A robot's tool axis is driven through the wrist. A belt pulley at the side turns a short shaft on the bend axis, and a mitre gear on its inner end drives the tool's gear. Design that shaft. Distances are from the wrist's centre outward.

- Mitre gear: bore 6, from 8 to 20 mm, cross hole Ø2 at 16 mm; teeth at a mean radius of 8.5 mm, 8.5 mm out.
- Two bearings 8 × 16 × 5, at 22 to 27 and 38 to 43 mm, with a loose sleeve between their inner rings, which are Ø10.5 outside.
- Pulley: bore 8, from 43 to 50.5 mm, keyway for a 2 × 2 × 6 key, held by an M3 screw and washer on the shaft's end.
- The balls must not carry the screw's force.
- 0.45 N m peak, reversing, 4,000 rpm; 500 a year.

The gear hangs outside both bearings, so bending governs. The teeth push with 0.45 / 0.0085 = 53 N, 7.5 mm from the cross hole. There the drilled Ø6 section has about 9 mm³ of bending modulus left, so it sees some 44 MPa. Hardened 42CrMo4 takes that in fatigue with ease, and its seats can be ground.

A collar of Ø10.5 between 20 and 22 mm does two jobs. The gear's hub stops against one side. On the other, the end screw pulls pulley, both inner rings and sleeve into one solid stack, so its force stays in the rings. The collar is no larger than the inner ring, so it can't rub the outer one.

From 22 mm the shaft is a plain Ø8 to 50.1 mm, 0.4 short of the washer's seat, so the screw always clamps. A pin carries the torque at the gear and a key at the pulley.

The part in CadQuery (millimetres):

```python
"""Cross shaft."""

import math
import cadquery as cq

SLIP = 0.01
LEAD = 0.5  # lead-in chamfer
PITCH = 0.5  # M3
KEYWAY = 1.2  # DIN 6885: depth in the shaft
SMALL_SHAFT = 8
PULLEY_BOSS, PULLEY_BOSS_T, PULLEY_FLANGE_T = 10.5, 1.5, 2
PULLEY_FACE, PULLEY_X, PULLEY_RECESS = 7, 43, 3
MITRE_FRONT, MITRE_BACK, MITRE_BORE, MITRE_PIN_Z = 8, 20, 6, 16
WRIST_KEY = (2, 6)
CROSS_PIN = 2

WRIST_PULLEY_X = PULLEY_X + PULLEY_BOSS_T + PULLEY_FLANGE_T
PULLEY_SEAT = WRIST_PULLEY_X + PULLEY_FACE - PULLEY_RECESS
SHAFT_END = PULLEY_SEAT - 0.4
IDLER_END = MITRE_BACK + 2

# turned piece, with every outside corner chamfered
mitre_seat = (
    cq.Workplane("XY", origin=(0, 0, MITRE_FRONT))
    .circle((MITRE_BORE - SLIP) / 2)
    .extrude(MITRE_BACK - MITRE_FRONT)
    .faces("<Z").edges().chamfer(LEAD)
)
collar = (
    cq.Workplane("XY", origin=(0, 0, MITRE_BACK))
    .circle(PULLEY_BOSS / 2)
    .extrude(IDLER_END - MITRE_BACK)
    .faces("<Z").edges().chamfer(LEAD)
    .faces(">Z").edges().chamfer(0.4)
)
pulley_seat = (
    cq.Workplane("XY", origin=(0, 0, IDLER_END))
    .circle(SMALL_SHAFT / 2)
    .extrude(SHAFT_END - IDLER_END)
    .faces(">Z").edges().chamfer(LEAD)
)
piece = mitre_seat.union(collar).union(pulley_seat)

# DIN 6885 A, lying in a shaft along z
wide, long = WRIST_KEY
key = (
    cq.Workplane("YZ", origin=(SMALL_SHAFT / 2 - KEYWAY, 0, PULLEY_X + 0.3 + long / 2))
    .slot2D(long, wide, 90)
    .extrude(wide)
)

# cross pin
cross_hole = (
    cq.Workplane("YZ", origin=(0, 0, MITRE_PIN_Z))
    .circle(CROSS_PIN / 2)
    .extrude(MITRE_BORE, both=True)
)

# end screw
d, depth = 3, 7.5
core = round(d - PITCH + 0.01, 1) / 2
end = -depth - 2 * PITCH
end_tap = (
    cq.Workplane("XZ", origin=(0, 0, SHAFT_END))
    .polyline([
        (0, 0.01),
        (d / 2, 0.01),
        (d / 2, -depth),
        (core, -depth),
        (core, end),
        (0, end - core * math.tan(math.radians(20))),
    ])
    .close()
    .revolve(360, (0, 0), (0, 1))
)

result = piece.cut(key).cut(cross_hole).cut(end_tap)
```
